- Shaft of a small propeller motor that turns clockwise seen from above, at up to 34,000 rpm.
- Datum: on the axis, z = 0 at the top of the arm under the motor. The arm is 4 mm thick and open round the shaft.
- Two bearings of 3 mm bore, at z = 0.1 to 3.1 and z = 8 to 11. The shaft must slide out of them for repair.
- A 0.3 mm washer and a DIN 6799 clip, size 2.3, hold it under the lower bearing.
- The rotor's cap has a 5.5 mm bore from z = 12.2 to 16 and must be fixed to the shaft.
- The propeller's hub stands on the cap, from z = 16 to 23, with a 5.1 mm bore.
- An M5 × 0.8 lock nut holds it; the nut's nylon insert lies at z = 28.3 to 29.6.
- Propeller drag must never loosen the nut. Thrust is 8.5 N upward.
- 2,000 a year.

Clockwise rotation makes drag turn the nut anticlockwise on the stud, so the M5 thread is left-handed and drag tightens it.

The shaft is turned from 420 stainless, which can be hardened and ground where the bearings run. The journal is 2.99 mm, a sliding fit. At z = 11 it steps up to 4.2 mm and rests on the upper bearing's inner ring. The clip groove, 2.3 mm in diameter, starts at z = -0.2, just below the washer. Thrust stresses that section to only 8.5 / 4.2 = 2 MPa.

The cap's seat is 5.53 mm, 0.03 mm larger than its bore, for a press fit. Below it a 7 mm collar, 0.8 mm thick, bears on the cap's underside, so tightening the nut can't draw the shaft out.

The stud ends at z = 29.7, just past the nylon insert, so most of the insert grips full thread below the 0.5 mm end chamfer. The lower end stops at z = -1.8, inside the arm's thickness. A 2 mm hole, 6 mm deep, enters the top.

CAD program (CadQuery, mm):

```python
"""Left-hand shaft. Both hands have this shape; only the M5 thread differs."""

import cadquery as cq

TUBE_H = 11
BEARING_BORE = 3
BEARING_Z = 0.1
CAP_ROOF = 12.2
CAP_BORE = 5.5
SEAT_Z = 16
STUD_D = 5
SHAFT_TOP = 29.7
SHAFT_END = -1.8
STEP_D, COLLAR_D, COLLAR_Z, STUD_HOLE, STUD_HOLE_DEPTH = 4.2, 7, 11.4, 2, 6
THRUST_T = 0.3
GROOVE_D = 2.3
GROOVE_W = 0.65
GROOVE_TOP = BEARING_Z - THRUST_T
PRESS = 0.03
JOURNAL_PLAY = 0.01


def turned(profile):
    """A section of (radius, height) points, to be revolved about z."""
    return cq.Workplane("XZ").polyline(profile).close()


def shaft_section():
    """The shaft's journal end and its stud end, each from its tip to the collar."""
    journal, seat, stud, collar = (BEARING_BORE - JOURNAL_PLAY) / 2, (CAP_BORE + PRESS) / 2, STUD_D / 2, COLLAR_D / 2
    lower = [(journal - 0.3, SHAFT_END), (journal, SHAFT_END + 0.3), (journal, TUBE_H), (STEP_D / 2, TUBE_H), (STEP_D / 2, COLLAR_Z), (collar, COLLAR_Z)]
    upper = [(stud - 0.5, SHAFT_TOP), (stud, SHAFT_TOP - 0.5), (stud, SEAT_Z - 0.1), (seat, SEAT_Z - 0.5), (seat, CAP_ROOF), (collar, CAP_ROOF)]
    return lower, upper


lower, upper = shaft_section()
groove = (
    cq.Workplane("XY", origin=(0, 0, GROOVE_TOP))
    .circle(BEARING_BORE)
    .circle(GROOVE_D / 2)
    .extrude(-GROOVE_W)
)
shaft = (
    turned([(0, SHAFT_END), *lower, *upper[::-1], (0, SHAFT_TOP)])
    .revolve(360, (0, 0, 0), (0, 1, 0))
    .cut(groove)
    .faces(">Z")
    .workplane(origin=(0, 0, SHAFT_TOP))
    .hole(STUD_HOLE, STUD_HOLE_DEPTH)
)

result = shaft
```
